This is a rung of an aluminium ladder, joining two box rails and carrying a 150 kg user (1,470 N) anywhere along it, with the load up to 17.5° off square to the tread; 280,000 are needed a year, for use outdoors. Measured from the rung's middle, each rail has an inner wall from 147.25 to 149 mm and an outer wall from 171 to 172.75 mm, both with a 28.4 mm square hole of 5.2 mm corner radius, and the rung must neither slide nor turn in them. A plastic cap plugs each end: it needs a mouth 23.4 mm high between the treads and 25.8 mm wide, an undercut of at least 0.6 mm behind each tread wall no deeper than 2.8 mm inside the rail's outer face, and leaves a space 36 mm square and 2.5 mm high over the rung's end.

The span between the rails is 294.5 mm, so a user in the middle gives 1,470 x 294.5 / 4 = 108 Nm. I extrude a 28 mm square tube in 6061-T6 and put the metal in the two tread walls, 2.5 mm against 1.3 mm at the sides. The modulus at that lean is about 1,300 mm³ and the stress 83 MPa. Shallow serrations on both treads give grip.

Welding would soften the alloy, so the tube is sawn long, pushed through both rails and formed in place. It swells to 30 mm square before and behind the inner wall and up to the outer one, and its end is rolled over to 31.5 mm. Each wall is thus held from both sides, and the square holes stop it turning. The swelling between the walls also leaves a hollow 0.8 mm deep, starting 2.65 mm inside the outer face, where the cap's hooks catch.

CAD program (CadQuery, mm):

```python
"""Rung. As set: expanded into each rail's holes, bulged out before and between the rail's walls, and rolled over outside."""

import cadquery as cq

SPAN = 320  # between the rails' centres
RAIL_T = 25.5
RAIL_SIDE = 1.75
RUNG, RUNG_R = 28, 5
TREAD_WALL, RUNG_SIDE = 2.5, 1.3  # the metal lies in the two tread faces, which take the bending
RUNG_HOLE = RUNG + 0.4
TREAD_COUNT, TREAD_PITCH, TREAD_W, TREAD_DEEP = 4, 4.5, 3, 0.4  # serrations on both tread faces
LIP, LIP_H = 31.5, 1.5  # the rung's end, rolled over under the cap
BULGE, COLLAR_H = 0.8, 4
FOLD = 0.9  # a bulge's hollow begins this far inside it


def square(size):
    """The rung's rounded square at another size."""
    return cq.Sketch().rect(size, size).vertices().fillet(RUNG_R + (size - RUNG) / 2).reset()


def rung_bore(size):
    """The hollow of a rung of that outside size."""
    return (
        cq.Sketch()
        .rect(size - 2 * TREAD_WALL, size - 2 * RUNG_SIDE)
        .vertices()
        .fillet(RUNG_R - RUNG_SIDE + (size - RUNG) / 2)
        .reset()
    )


def prism(sketch, start, end):
    """A sketch extruded between two heights."""
    return cq.Workplane("XY", origin=(0, 0, start)).placeSketch(sketch).extrude(end - start)


inner, outer, swell = (SPAN - RAIL_T) / 2, (SPAN + RAIL_T) / 2, RUNG_HOLE + 2 * BULGE
collar, belly = (inner - COLLAR_H, inner), (inner + RAIL_SIDE, outer - RAIL_SIDE)

serrations = (
    cq.Workplane("XY")
    .rarray(RUNG, TREAD_PITCH, 2, TREAD_COUNT)
    .polyline([(TREAD_DEEP, 0), (0, TREAD_W / 2), (-TREAD_DEEP, 0), (0, -TREAD_W / 2)])
    .close()
    .extrude(collar[0])
) if False else prism(
    cq.Sketch()
    .rarray(RUNG, TREAD_PITCH, 2, TREAD_COUNT)
    .polygon([(TREAD_DEEP, 0), (0, TREAD_W / 2), (-TREAD_DEEP, 0), (0, -TREAD_W / 2), (TREAD_DEEP, 0)])
    .reset(),
    0,
    collar[0],
)

rung = (
    prism(square(RUNG), 0, collar[0])
    .cut(serrations)
    .cut(prism(rung_bore(RUNG), 0, collar[0]))
)
end_piece = (
    prism(square(RUNG_HOLE), inner, outer)
    .union(prism(square(swell), *collar).faces("<Z").edges().chamfer(0.75 * BULGE))
    .union(prism(square(swell), *belly))
    .union(prism(square(LIP), outer, outer + LIP_H).faces(">Z").edges().fillet(1))
    .cut(prism(rung_bore(RUNG_HOLE), collar[0], outer + LIP_H))
)
for start, end in (collar, belly):
    fold = prism(rung_bore(swell), start + FOLD, end - FOLD).faces("|Z").edges().chamfer(0.3)
    end_piece = end_piece.cut(fold)

result = rung.union(end_piece).mirror("XY", union=True)
```
